The swinging blade of a small air motor needs a seal that holds 0.7 MPa from either side, yet lets the greased shaft start at 0.15 MPa, between 5 and 60 °C. The steel blade is 1.9 mm thick, 10 mm long and reaches 9.6 mm from the axis, with a 2.6 mm notch in from its tip to 5.9 mm; it stands on an 8.4 mm hub, 14 mm long, with 6.1 mm shaft beyond, in a chamber 23 mm across and 14 mm long with 2 mm corners. Each chamber end has an 8.2 mm bore, coned from 8.6 mm over its first 0.35 mm, with an O-ring starting 1.6 mm in at the front and 1.0 mm at the rear, and at each end of a 270-degree swing a flat stop lies parallel to the blade, 2.3 mm from its mid-plane and 4.3 to 8.6 mm from the axis; we make 20,000 a year.

Air must not pass the blade's three edges or the ends of the hub, so one piece of 70 Shore A nitrile is moulded and bonded onto both steel parts. There is no joint between separate seals to leak.

A rounded lip 1.2 mm thick stands 0.18 mm beyond the chamber wall, about 9 per cent of the rubber outside the blade. That keeps drag low. A 4 mm thick frame, set back 0.9 mm from the wall, supports the lip and still clears the flat stops by 0.3 mm.

A 3 mm button, joined through the notch, is 4.6 mm thick, so it meets the stops before anything else does. At the hub's ends, collars press 0.12 mm into the 8.2 mm bores on a crest only 0.15 mm wide, then drop clear of the bore. They are 1.4 and 0.8 mm long and end 0.2 mm short of the O-rings.

The model, in CadQuery:

```python
"""Vane seal. Nitrile of 70 Shore A, bonded round the vane core and on the hub's ends: a round lip on three sides, a frame, two panels, a bumper and two collars."""

import cadquery as cq

BODY_L = 20
CAVITY_D = 23
CAVITY_L = 14
CAVITY_CORNER = 2
HUB_D = 8.4
LAND_D = 6.1
SEAL_BORE = 8.2
MOUTH_L = 0.35
FRONT_COLLAR, REAR_COLLAR = 1.4, 0.8  # rubber collars beyond both ends of the hub
COLLAR_SQUEEZE, COLLAR_LAND, COLLAR_RELIEF = 0.12, 0.15, 0.15
CORE_T, CORE_R, CORE_L, CORE_CORNER, CORE_NOTCH = 1.9, 9.6, 10, 1, 2.6
KEYSEAT_D = CORE_L
KEYSEAT_DEPTH = 3.2
LIP_T, LIP_ROUND, SQUEEZE = 1.2, 0.5, 0.18
VANE_T, VANE_INSET, PANEL_T, PANEL_INSET = 4, 0.9, 3.6, 2.3
PAD_D, PAD_R, PAD_T = 3, 7.2, 4.6  # the vane's own bumper

HUB_END = CAVITY_L / 2  # the hub reaches both ends of the chamber, where the collars begin


def vane_plate(inset, corner, thickness, y=0):
    """A plate of the cavity's half section, drawn in by inset, with its middle at y."""
    x, z = CAVITY_D / 2 - inset, CAVITY_L / 2 - inset
    return (
        cq.Workplane("XZ", origin=(0, y, 0))
        .center(x / 2, 0)
        .rect(x, 2 * z)
        .extrude(thickness / 2, both=True)
        .edges("|Y").edges(">X")
        .fillet(corner)
    )


KEYSEAT_X = HUB_D / 2 - KEYSEAT_DEPTH + KEYSEAT_D / 2


def make_vane():
    """The steel core, pressed cold into the finished hub and locked by the rubber. Origin on the shaft's axis.

    It has a half-moon root, and a notch through which the bumper's rubber runs."""
    return (
        cq.Workplane("XZ")
        .moveTo(KEYSEAT_X, -CORE_L / 2)
        .lineTo(CORE_R, -CORE_L / 2)
        .lineTo(CORE_R, -CORE_NOTCH / 2)
        .lineTo(PAD_R, -CORE_NOTCH / 2)
        .threePointArc((PAD_R - CORE_NOTCH / 2, 0), (PAD_R, CORE_NOTCH / 2))
        .lineTo(CORE_R, CORE_NOTCH / 2)
        .lineTo(CORE_R, CORE_L / 2)
        .lineTo(KEYSEAT_X, CORE_L / 2)
        .threePointArc((KEYSEAT_X - KEYSEAT_D / 2, 0), (KEYSEAT_X, -CORE_L / 2))
        .close()
        .extrude(CORE_T / 2, both=True)
        .edges("|Y").edges(">X")
        .fillet(CORE_CORNER)
    )


def make_collar(length, way):
    """A collar that carries the hub's diameter on into the mouth of the seal bore, so that no air passes round the hub's end."""
    crest, free, land_end = SEAL_BORE / 2 + COLLAR_SQUEEZE, SEAL_BORE / 2 - COLLAR_RELIEF, MOUTH_L + COLLAR_LAND
    points = [(r, way * (HUB_END + z)) for r, z in (
        (LAND_D / 2, 0), (HUB_D / 2, 0), (crest, MOUTH_L), (crest, land_end), (free, land_end + COLLAR_RELIEF), (free, length), (LAND_D / 2, length))]
    return cq.Workplane("XZ").polyline(points).close().revolve(360, (0, 0, 0), (0, 1, 0))


vane = make_vane()
lip = (
    vane_plate(-SQUEEZE, CAVITY_CORNER + SQUEEZE, LIP_T)
    .faces("|Y").edges("not <X")
    .fillet(LIP_ROUND)
)
part = lip.union(vane_plate(VANE_INSET, CAVITY_CORNER - VANE_INSET, VANE_T))
for side in (1, -1):
    part = part.cut(vane_plate(PANEL_INSET, 1, VANE_T - PANEL_T, side * VANE_T / 2))

pad = cq.Workplane("XZ").center(PAD_R, 0).circle(PAD_D / 2).extrude(PAD_T / 2, both=True)
hub = cq.Workplane("XY").circle(HUB_D / 2).extrude(HUB_END, both=True)
land = cq.Workplane("XY").circle(LAND_D / 2).extrude(BODY_L / 2, both=True)
part = part.union(pad).cut(hub).cut(land)

for length, way in ((FRONT_COLLAR, 1), (REAR_COLLAR, -1)):
    part = part.union(make_collar(length, way))

result = part.cut(vane)
```
